Design the holder for a robot's slide-in battery, five a year. Datum is the trunk's centre; x is to the robot's left, z up.

The pack weighs 0.68 kg and enters from the left. Home, it fills x -38 to 97, z -14 to 58, and from 28 mm ahead of centre to 18 mm behind. Its front face has a groove, 4 mm wide and 2.5 mm deep, at z 50, running from the inner end to x 76. Sprung barbs on its top and bottom lie at x 72 to 80, from 13 mm ahead to 3 mm behind.

Two 60 A blade contacts stand at the inner end, at z 36, 13 mm ahead and 3 mm behind. Each has a flange 12 x 15 x 1.2 mm and, behind it, a solder tail 6 mm wide and 10 mm high that must pass through the holder's end.

The chest plate's inner face is 51 mm ahead, with M3 threads at x -30 and 53, z -22 and 66. A side frame occupies x 61 to 67; the holder may pass through its window, which spans z -20 to 63 and 43 mm ahead to 43 mm behind. Allow 5 g when the robot lands: 33 N.

A sleeve with slots, a key and contact seats would need a costly mould, so at five a year I print it in PA12, which also insulates the contacts.

The sleeve has 2.2 mm walls and 0.3 mm of play round the pack. A rib inside, 3.2 mm wide, reaches 2.2 mm into the pack's groove. The groove is well off the middle, so the pack goes in one way up only. Slots in roof and floor catch the barbs. A print can come out 0.3% short, which is 0.35 mm over the 118 mm from the end wall. If the slots ended only 0.1 mm beyond the barbs, these wouldn't spring out then, and the pack wouldn't be locked. The slots therefore run on 0.5 mm beyond them, to x 80.5, which leaves over 0.1 mm even on such a print. Windows of 80 x 44 mm in front and back save material.

Inserting the pack pushes on the blades. Each blade's flange therefore sits in a recess on the inside of the 3 mm end wall, which takes the push, and is bonded there.

Two webs reach forward 20.5 mm from the sleeve to the chest plate and end in 5 mm thick flanges for four M3 screws. They stop 1 mm short of the side frame, while the sleeve runs on through its window to x 83.

The part in CadQuery (millimetres):

```python
"""Battery bay."""

import cadquery as cq

CLEAR = {2: 2.2, 2.5: 2.7, 3: 3.4, 4: 4.3, 5: 5.3}
TRUNK_D = 114
COVER_T = 3
FRAME_T = 3
SIDE_X = 64
SIDE_T = 6
BATTERY_X, BATTERY_Y, BATTERY_Z, BAY_WALL = (-38, 97), (-28, 18), (-14, 58), 2.2
LATCH_X = (72, 80)
LATCH_Y = (-14, 4)
BAY_END = 83
KEY_Z, KEY_W, KEY_H, KEY_END = 50, 4, 2.5, 76       # the pack's groove, so that it goes in one way up only
CONTACTS = {"plus": (3, 36), "minus": (-13, 36)}
BAY_SCREWS, BAY_FLANGE = [(x, z) for x in (-30, 53) for z in (-22, 66)], 5
COVER_IN = TRUNK_D / 2 - COVER_T
FRAME_IN = COVER_IN - FRAME_T


def box(x, y, z):
    """A block between two limits on each axis."""
    size = [abs(b - a) for a, b in (x, y, z)]
    return cq.Workplane("XY").box(*size, centered=False).translate((min(x), min(y), min(z)))


CONTACT_FLANGE, CONTACT_TAIL = (1.2, 12, 15), (12, 6, 10)    # along the pack, width and height

(x0, x1), (y0, y1), (z0, z1), play = BATTERY_X, BATTERY_Y, BATTERY_Z, 0.3
wall, ribs_end = BAY_WALL + play, SIDE_X - SIDE_T / 2 - 1

bay = box((x0 - 3, BAY_END), (y0 - wall, y1 + wall), (z0 - wall, z1 + wall))
for z, way in ((z0, -1), (z1, 1)):
    bay = bay.union(box((x0 - 3, ribs_end), (-FRAME_IN, y0), (z + way * play, z + way * wall)))
    bay = bay.union(box((x0 - 3, ribs_end), (-FRAME_IN, -FRAME_IN + BAY_FLANGE), (z + way * play, z + way * 13)))
bay = bay.cut(box((x0, x1), (y0 - play, y1 + play), (z0 - play, z1 + play)))
bay = bay.union(box((x0, KEY_END - 1), (y0 - wall, y0 + KEY_H - play), (KEY_Z - KEY_W / 2 + 0.4, KEY_Z + KEY_W / 2 - 0.4)))
bay = bay.cut(box((LATCH_X[0] - 4, LATCH_X[1] + 0.5), LATCH_Y, (z0 - 5, z1 + 5)))    # the barbs spring out even if the print is 0.35 short
bay = bay.cut(box((x0 + 14, 56), (y0 - 5, y1 + 5), (z0 + 14, z1 - 14)))
for y, z in CONTACTS.values():    # each contact's flange lies inside the wall, against the push of the pack
    for deep, wide, high in (CONTACT_FLANGE, CONTACT_TAIL):
        bay = bay.cut(box((x0 - deep, x0), (y - wide / 2 - 0.1, y + wide / 2 + 0.1), (z - high / 2 - 0.1, z + high / 2 + 0.1)))
screws = (
    cq.Workplane("XZ", origin=(0, -FRAME_IN, 0))
    .pushPoints(BAY_SCREWS)
    .circle(CLEAR[3] / 2)
    .extrude(-BAY_FLANGE)
)

result = bay.cut(screws)
```
